- Brings the light of a status lamp out below a quadcopter's hull, to be seen from the side and from underneath.
- Datum: the upper face of the hull's floor, z 0, on the lamp's axis.
- Floor: 0.9 mm thick, with a 2.6 mm hole. The hole's top 0.3 mm is a lead-in that widens to 3.02 mm at the upper face.
- Circuit board: underside at z 4.55. The lamp hangs from it and needs a space 1.5 mm across and 0.8 high.
- The board is lowered on last and is all that closes the space above.
- The table is at z −15.4.
- No load but its own weight and knocks, indoors.
- Two per aircraft, 200,000 a year.

This is a light pipe, so it is clear SAN, injection moulded, with its tip frosted by the mould to scatter the light sideways.

It needs no fastening. A head 3.2 mm across cannot pass the 2.6 mm hole and rests on the floor. Its seat is only a rim 0.09 mm wide round the lead-in, but if an edge slips off that, the narrow part of the hole still holds the head. It rises to z 4.45, so the board shuts it in with 0.1 mm of play and does not bear on it. A cup in the head, 1.5 across and 0.8 deep, closes round the lamp and catches the light that leaves its sides.

Below the shoulder the stem is 2.4 mm, 0.1 clear of the hole all round. It stands 4 mm out of the hull and ends in a dome, far above the table. Both diameters shrink away from the shoulder, so the mould parts there.

CAD program (CadQuery, mm):

```python
"""Lamp lens. Its shoulder, z = 0, lies on the hull's floor; its cup closes round the lamp under the board."""

import math
import cadquery as cq

DRAFT = 1  # degrees, on the stem; the head has 0.6 of it and the cup none
LEAN = math.tan(math.radians(DRAFT))
SEAM = 21  # top of the hull; this and the heights of hull, floor and board count from the table
HULL_Z = 14.5
HULL_WALL = 0.9
FLOOR_Z = HULL_Z + HULL_WALL
LEAD_T = 0.5
BOARD_T = 0.8
BOARD_TOP = SEAM - LEAD_T / 2  # half the thickness of a lead below the hull's top
BOARD_Z = BOARD_TOP - BOARD_T
STOP_GAP = 0.1
LENS_D, LENS_HEAD_D, LENS_OUT, LENS_CUP_D, LENS_CUP_H = 2.4, 3.2, 4, 1.5, 0.8


top, tip = BOARD_Z - FLOOR_Z - STOP_GAP, -HULL_WALL - LENS_OUT
tip_r = LENS_D / 2 + tip * LEAN
profile = (
    cq.Sketch()
    .polygon(
        [
            (0, tip),
            (tip_r, tip),
            (LENS_D / 2, 0),
            (LENS_HEAD_D / 2, 0),
            (LENS_HEAD_D / 2 - top * LEAN * 0.6, top),
            (0, top),
            (0, tip),
        ]
    )
    .vertices(cq.selectors.NearestToPointSelector((tip_r, tip, 0)))
    .fillet(LENS_D / 2 - 0.2)
    .reset()
)
lens = (
    cq.Workplane("XZ")
    .placeSketch(profile)
    .revolve(360, (0, 0, 0), (0, 1, 0))
    .faces(">Z")
    .workplane(origin=(0, 0, 0))
    .hole(LENS_CUP_D, LENS_CUP_H)
)

result = lens
```
